A ball nut drives a lift through a steel yoke, which hangs between two flat pull bars. One pivot on each side joins yoke and bar and must let the yoke tilt, so that the nut takes no bending.

From the yoke's side face, on the pivot's line:
- Yoke: a round seat of 16, 4 deep, with an M8 thread in its floor.
- Pull bar: 8 thick, lies against the face, hole 16.
- The bar must stay free to turn but not come off.
- A wall stands 31 from the face.
- Pull across the pivot: 6.5 kN in the worst lift, 10 kN when the drive reaches its limit.
- Small angles only, 125,000 lifts up and down.
- The pivot is fitted from outside. 1200 a year.

A screw alone would have to take the 6.5 kN in its thread. So a turned collar of C45 takes the pull, and an M8 screw through its 9 mm bore clamps it to the seat's floor, which keeps it from tipping.

The collar is 15.97 across and enters the yoke's seat by the full 4 mm. Its body is 12.3 long: 4 for the seat, 8 for the bar and 0.3 of play, so the tightened screw clamps the collar and not the bar. A head, 22 across and 4 thick, keeps the bar on.

At the drive's limit of 10 kN the ring section of 137 mm² shears at 73 MPa. The bar's middle is 4 mm outside the yoke's face, and there 40 N m on 360 mm³ bends the collar with 111 MPa. Down at the seat's floor the moment has grown to 58 N m, and the bending to 160 MPa. In the seat, 3.5 mm deep after the chamfer, the pressure is 179 MPa, the highest figure and still below the yield of mild steel. That holds while the screw's clamping takes the tipping moment, 10 kN x 5.75 mm = 58 N m.

CAD program (build123d, mm):

```python
"""Trunnion. z = 0 is the floor of its seat in the yoke, which takes the thrust off its screw."""

import math
from build123d import *

PLAY = 0.3
PIN_FIT = 0.03
BAR_T = 8
TRUNNION_D, TRUNNION_SEAT, TRUNNION_HEAD = 16, 4, (22, 4)  # the yoke hangs between the pull bars on two of them
TRUNNION_L = TRUNNION_SEAT + BAR_T + PLAY
CLEAR = {3: 3.4, 4: 4.5, 5: 5.5, 6: 6.6, 8: 9, 10: 11}


def outline(points, r=0, radii=None):
    """A polygon with corners of radius r; radii gives single corners another."""
    turning = sum(a[0] * b[1] - b[0] * a[1] for a, b in zip(points, points[1:] + points[:1]))
    with BuildSketch() as sketch:
        Polygon(*(points if turning > 0 else points[::-1]), align=None)
        for k, point in enumerate(points):
            if radius := (radii or {}).get(k, r):
                fillet(min(sketch.vertices(), key=lambda v: math.dist((v.X, v.Y), point)), radius)
    return sketch.sketch


def turned(profile):
    """Revolves a profile of (diameter, z) about z."""
    revolve(Plane.XZ * outline([(d / 2, z) for d, z in profile]), Axis.Z)


d, (head, high) = TRUNNION_D - PIN_FIT, TRUNNION_HEAD
with BuildPart() as trunnion:
    turned([(CLEAR[8], 0), (d - 1, 0), (d, 0.5), (d, TRUNNION_L), (head, TRUNNION_L), (head, TRUNNION_L + high - 0.5), (head - 1, TRUNNION_L + high), (CLEAR[8], TRUNNION_L + high)])

result = trunnion.part
```
